This is the fixed core of a small outrunner motor. Heights count from its mounting face, which lies on a carbon arm. Four M3 screws on a 16 mm circle reach 3 mm into it from below.

Two 4 x 9 x 4 mm bearings carry the shaft: underside of the lower at 2.4, top of the upper at 12.4. A retaining screw and washer, 6 mm wide, hang 1.95 mm below the lower bearing. The propeller's pull, 14 N upward, enters through that washer. The stator is bonded on: bore 11.05 mm, from 4.9 to 11.9, its winding hanging down to 3.8 from 6.6 mm radius outward. Its lead joints, 5.6 mm wide, hang down to 1.0 on one side, 8 to 10 mm out. The rotor's ring, 25.4 mm inside, starts at 3.3. Peak torque is 0.2 N m, speed 30,000 rpm. Dust, crashes, 1,600 a year.

Bearing alignment decides the process: I turn the tube and both bearing seats on a lathe, then drill the screw holes and mill the scallops.

The tube is 11 mm outside for the stator, which leaves 1 mm of wall round the bearings. Their seats are 8.99 mm, slightly tight. Between them stands a 2 mm web with an 8 mm bore. The propeller's pull pushes the lower bearing up against this web, so no glue or press fit carries it. Below, the open bore hides the retaining screw.

The foot is a 22 mm disc, 3.2 mm thick: enough for the screws' 3 mm, and 0.6 mm under the coils. A 12.4 mm step sets the stator at 4.9. Four scallops of 5 mm radius between the screws clear the lead joints and let air in.

With thin walls and short threads, I choose 7075-T6. Torque puts only 0.2 / (4 x 0.008) = 6.25 N on each screw.

The model, in build123d:

```python
"""Motor base."""

from build123d import *

CORNERS = [(1, -1), (-1, -1), (-1, 1), (1, 1)]  # signs of x and y in the four quadrants
MOTOR_PCD = 16


def fourfold(points):
    return [(sx * x, sy * y) for x, y in points for sx, sy in CORNERS]


MOTOR_HOLES = fourfold([(MOTOR_PCD / 8 ** 0.5, MOTOR_PCD / 8 ** 0.5)])
EDGE = 0.3
BASE_D, BASE_T, SEAT_D, TUBE_D, TUBE_TOP, SCALLOP_R, SCALLOP_AT = 22, 3.2, 12.4, 11, 12.4, 5, 11.8
BEARING_D = 9
BEARING_W = 4
LOWER_BEARING = 2.4
WEB_BORE = 8
HOUSING_D = BEARING_D - 0.01
UPPER_BEARING = TUBE_TOP - BEARING_W
STATOR_Z = 4.9


def half_section(points):
    """The section (r, z) of a round piece, ready to revolve about z."""
    with BuildSketch(Plane.XZ, mode=Mode.PRIVATE) as sketch:
        with BuildLine():
            Polyline(*points, close=True)
        make_face()
    return sketch.sketch


def drill(points, d):
    with Locations(*points):
        Hole(d / 2)


BASE_SECTION = [(HOUSING_D / 2 + EDGE, 0), (BASE_D / 2 - EDGE, 0), (BASE_D / 2, EDGE), (BASE_D / 2, BASE_T), (SEAT_D / 2, BASE_T), (SEAT_D / 2, STATOR_Z),
                (TUBE_D / 2, STATOR_Z), (TUBE_D / 2, TUBE_TOP - EDGE), (TUBE_D / 2 - EDGE, TUBE_TOP), (HOUSING_D / 2 + EDGE, TUBE_TOP), (HOUSING_D / 2, TUBE_TOP - EDGE),
                (HOUSING_D / 2, UPPER_BEARING), (WEB_BORE / 2, UPPER_BEARING), (WEB_BORE / 2, LOWER_BEARING + BEARING_W), (HOUSING_D / 2, LOWER_BEARING + BEARING_W),
                (HOUSING_D / 2, EDGE)]

with BuildPart() as base:
    revolve(half_section(BASE_SECTION))
    with PolarLocations(SCALLOP_AT, 4):
        Hole(SCALLOP_R)
    drill(MOTOR_HOLES, 3)

result = base.part
```
